A robot's main brush needs a body that carries its sweeping elements.

- It is 152 mm long between two end plugs, which are glued in by hexagon spigots, 11.55 across flats and 8.4 long.
- Sweeping radius is 19 mm, at 1,300 rpm. One of the plugs drives it, clockwise as seen from that end. A jam gives 0.25 N m.
- Two soft blades on opposite sides are moulded over it afterwards and must not peel off.
- Between them lie two rows of bought bristle tufts, 2.5 thick and 11.5 long. A machine drives each into a blind hole by its wire anchor.
- The tufts should move dirt toward the middle, where the suction is.
- Two fixed wires cross the roller's path 25.5 mm either side of its middle; no tuft may strike them.
- It meets dust, hair and some damp.
- One per robot, 50,000 a year.

Glue and soft overmoulding both rule out acetal, which takes neither well, so the core is moulded in ABS. It is a tube of 9 mm radius. Its hexagon bore drives the plugs by shape, so the glue need not carry the 0.25 N m, and it tapers from both ends so that two slides can leave it.

Each tuft has its own cored boss, with a hole 4.2 mm deep. There are 36, in two rows bent to a V: the outer tufts lead the inner ones by about 6 mm, and so push dirt inward. The spacing opens at the wires, where the nearest tufts stand 5.5 mm away.

Either end takes either plug, and with the driving plug in the wrong one the V would push dirt outward. So the face of the driven end has a moulded dimple, 1.5 mm wide and 0.5 mm deep, to show where that plug goes. It lies where the wall is thickest, at 3.2 mm.

For the blades the tube has two flats along its length and two grooves, 3 mm wide and 1 mm deep. The soft material fills the grooves as rings that tie both blades round the core. The grooves lie at the wires' places, where no tufts are.

The model, in CadQuery:

```python
"""Roller core. A tube with two V rows of cored bosses for the tufts. z = 0 is its middle, and +z points to the driven end."""

from math import cos, radians, tan
import cadquery as cq

DRAFT = 0.6
SLOPE = tan(radians(DRAFT))
R_ROLLER = 19.0
CORE_L = 152.0
R_CORE = 9.0
CORE_BORE = 11.6
SPINE_X = 7.3
WIRE_X = 25.5
BRISTLE_V = 3.4
BRISTLE_D = 2.5
BRISTLE_L = 11.5
BRISTLE_DEPTH = 4.2
BRISTLE_PLACES = (4, 12, 20, 31, 39, 47, 55, 63, 71)  # either side of the middle


def spun(profile):
    """A profile of (radius, height) revolved about the y axis."""
    return cq.Workplane("XY").polyline(profile).close().revolve(360, (0, 0, 0), (0, 1, 0))


def v_lead(z):
    """From 1 at the roller's ends to -1 in its middle: the rows' ends lead, and sweep dirt toward the middle."""
    return 4 * abs(z) / CORE_L - 1


def bristle_places():
    """The floor of each tuft's hole in the +y row; the tips lie on the roller's circle."""
    row = [(BRISTLE_V * v_lead(z), side * z) for z in BRISTLE_PLACES for side in (1, -1)]
    return [(x, (R_ROLLER ** 2 - (abs(x) + 2) ** 2) ** 0.5 - BRISTLE_L, z) for x, z in row]


def bristle_row(shape):
    solid = shape.val()
    return cq.Workplane("XY").pushPoints(bristle_places()).eachpoint(lambda loc: solid.moved(loc))


def half_turn(shape):
    return shape.rotate((0, 0, 0), (0, 0, 1), 180)


core = cq.Workplane("XY").circle(R_CORE).extrude(CORE_L / 2, both=True)

# Two drafted flats for the blades' spines, and two grooves for their collars.
flat = (
    cq.Workplane("XY")
    .polyline([(SPINE_X, 0), (SPINE_X - 0.1, -8), (12, -8), (12, 8), (SPINE_X - 0.1, 8)])
    .close()
    .extrude(CORE_L / 2, both=True)
)
core = core.cut(flat).cut(half_turn(flat))
collar = cq.Workplane("XY").circle(R_CORE + 1).circle(R_CORE - 1).extrude(1.5, both=True)
for side in (1, -1):
    core = core.cut(collar.translate((0, 0, side * WIRE_X)))

boss = spun([(0, -3), (2.3, -3), (2.3 - (BRISTLE_DEPTH + 3) * SLOPE, BRISTLE_DEPTH), (0, BRISTLE_DEPTH)])
bosses = bristle_row(boss)
core = core.union(bosses).union(half_turn(bosses))

hole = spun([(0, -0.15), (BRISTLE_D / 2 - BRISTLE_DEPTH * SLOPE, 0), (BRISTLE_D / 2, BRISTLE_DEPTH), (0, BRISTLE_DEPTH)])
holes = bristle_row(hole)
core = core.cut(holes).cut(half_turn(holes))

core_bore = (
    cq.Workplane(cq.Plane(origin=(0, 0, -CORE_L / 2), xDir=(0, 1, 0), normal=(0, 0, 1)))
    .polygon(6, CORE_BORE / cos(radians(30)))
    .extrude(CORE_L / 2, taper=0.55)
)
core = core.cut(core_bore).cut(core_bore.mirror("XY"))

# a dimple marks the driven end
dimple = cq.Workplane("YX", origin=(3.7, 6.4, CORE_L / 2)).circle(0.75).extrude(0.5, taper=DRAFT)

result = core.cut(dimple)
```
